Two inductive sensors in a clamp's head must see where the piston rod is. This target rides on the rod and passes under them. Heights are from the rod's line and lengths forward from the rod's shoulder.

It is clamped on the rod's M8 stud, between the shoulder and a fork. The fork has a groove 15 mm wide and 1 mm deep for it. From there it rises through a slot 9.4 mm wide.

The sensors' faces lie at 23.5 mm, behind a plastic floor whose underside is at 22.7 mm. They have 2 mm range and an active face 8 mm long. With the clamp closed, that face is centred 7.75 mm ahead of the shoulder; with it open, the other sensor's is centred 4.5 mm ahead. At least half of each must be covered. There is no load beyond the clamping and the jolt at each stop. 1,500 a year.

Inductive sensors respond best to plain steel, so I use DC01 sheet, 1.5 mm thick, laser-cut, bent once and zinc plated.

The top lies at 22.2 mm. That is 1.3 mm from the sensors, inside their 2 mm range, and 0.5 mm under the plastic floor. The flat starts 3 mm ahead of the shoulder, after the bend, and ends at 9 mm. It covers 5.25 mm of the closed sensor's 8 mm face and 5.5 mm of the open one's, so one bend serves both ends of the stroke.

The neck and the flat are 7 mm wide, which leaves 1.2 mm each side in the slot. The eye is 14.7 mm square and sits in the fork's groove, so tightening the rod cannot turn it. Its hole is 8.3 mm for the stud.

CAD program (CadQuery, mm):

```python
"""Flag."""

import cadquery as cq

FLAG_T, FLAG_BEND_R, FLAG_EYE, FLAG_HOLE, FLAG_CORNER = 1.5, 1.5, 14.7, 8.3, 1
FLAG_WIDTH, FLAG_HIGH, FLAG_LONG = 7, 22.2, 9

half, neck = FLAG_EYE / 2, FLAG_WIDTH / 2
root, under = FLAG_HIGH - FLAG_T - FLAG_BEND_R, FLAG_HIGH - FLAG_T

plate = (
    cq.Workplane("XY")
    .polyline([(-half, -half), (half, -half), (half, half), (neck, half), (neck, root), (-neck, root), (-neck, half), (-half, half)])
    .close()
    .extrude(FLAG_T)
    .edges("|Z")
    .edges("not >Y")
    .fillet(FLAG_CORNER)
)

tongue = (
    cq.Workplane("YZ")
    .polyline([(root, 0), (FLAG_HIGH, 0), (FLAG_HIGH, FLAG_LONG), (under, FLAG_LONG), (under, FLAG_T), (root, FLAG_T)])
    .close()
    .extrude(FLAG_WIDTH / 2, both=True)
)

result = (
    plate.union(tongue)
    .edges(cq.selectors.NearestToPointSelector((0, FLAG_HIGH, 0)))
    .fillet(FLAG_BEND_R + FLAG_T)
    .edges(cq.selectors.NearestToPointSelector((0, under, FLAG_T)))
    .fillet(FLAG_BEND_R)
    .faces("<Z")
    .workplane(origin=(0, 0, 0))
    .hole(FLAG_HOLE)
)
```
